- Connects a copper shield sleeve inside a current transformer to the earthed screen of the transformer's cable.
- Datum: the sleeve's axis and its front end, z = 0. The sleeve is 64 mm outside and runs toward +z.
- The cable is 5 mm thick and crosses z = 0 parallel to the axis, 60 mm from it.
- The winding begins at z = 4 and lies between radii 36 and 68 mm; the connection must not touch it.
- It carries only charging current, but the joint can never be reached again: everything is cast in resin afterwards.
- 1,800 a year.

Both ends have to be soldered, so copper is the natural choice, and a strip cut by laser with a single bend reaches from one to the other.

The strip is 1 mm thick and 6 mm wide. Its long leg runs outward from the sleeve's end, between z = 0 and 1, which leaves 3 mm to the winding's face. The foot turns along the outside of the sleeve to z = 12. It lies between radii 32 and 33 mm, so again 3 mm remain to the winding's bore. A flat foot of this width stands only 0.14 mm off the round sleeve at its edges, which solder fills. The other end is a 9 mm eye with a 5 mm hole. The cable passes through it, and the screen can be soldered all round. The inside bend radius equals the thickness, which soft copper takes without cracking.

The part in OpenSCAD (millimetres):

```openscad
// Shield tail.

$fn = 96;

SIDE_Z = 591;
SHIELD_T = 1;
CORE_BORE = 84;
WINDING_T = 6;
CT_SHIELD_D = CORE_BORE - 2 * WINDING_T - 8;
TAIL_W = 6;
LEAD_D = 5;
LEAD_Z = [226, 531];

foot = (CT_SHIELD_D + SHIELD_T) / 2;
eye = SIDE_Z - LEAD_Z[1];
height = 12;
eps = 0.01;

// Points of an arc about c, from angle a to angle b.
function arc(c, r, a, b, n = 24) =
    [for (i = [0:n]) let (w = a + (b - a) * i / n) c + r * [cos(w), sin(w)]];

// The section of the sheet, bent up at the foot to the inside radius r.
module bent(t, r) {
    centre = [foot + t / 2 + r, t + r];
    polygon(concat(
        [[eye, 0]],
        arc(centre, r + t, 270, 180),
        [[foot - t / 2, height], [foot + t / 2, height]],
        arc(centre, r, 180, 270),
        [[eye, t]]
    ));
}

module tail() {
    difference() {
        union() {
            rotate([90, 0, 90])
                linear_extrude(TAIL_W, center = true)
                    bent(SHIELD_T, SHIELD_T);
            translate([0, eye, 0])
                cylinder(r = 4.5, h = SHIELD_T);
        }
        translate([0, eye, -eps])
            cylinder(d = LEAD_D, h = SHIELD_T + 2 * eps);
    }
}

tail();
```
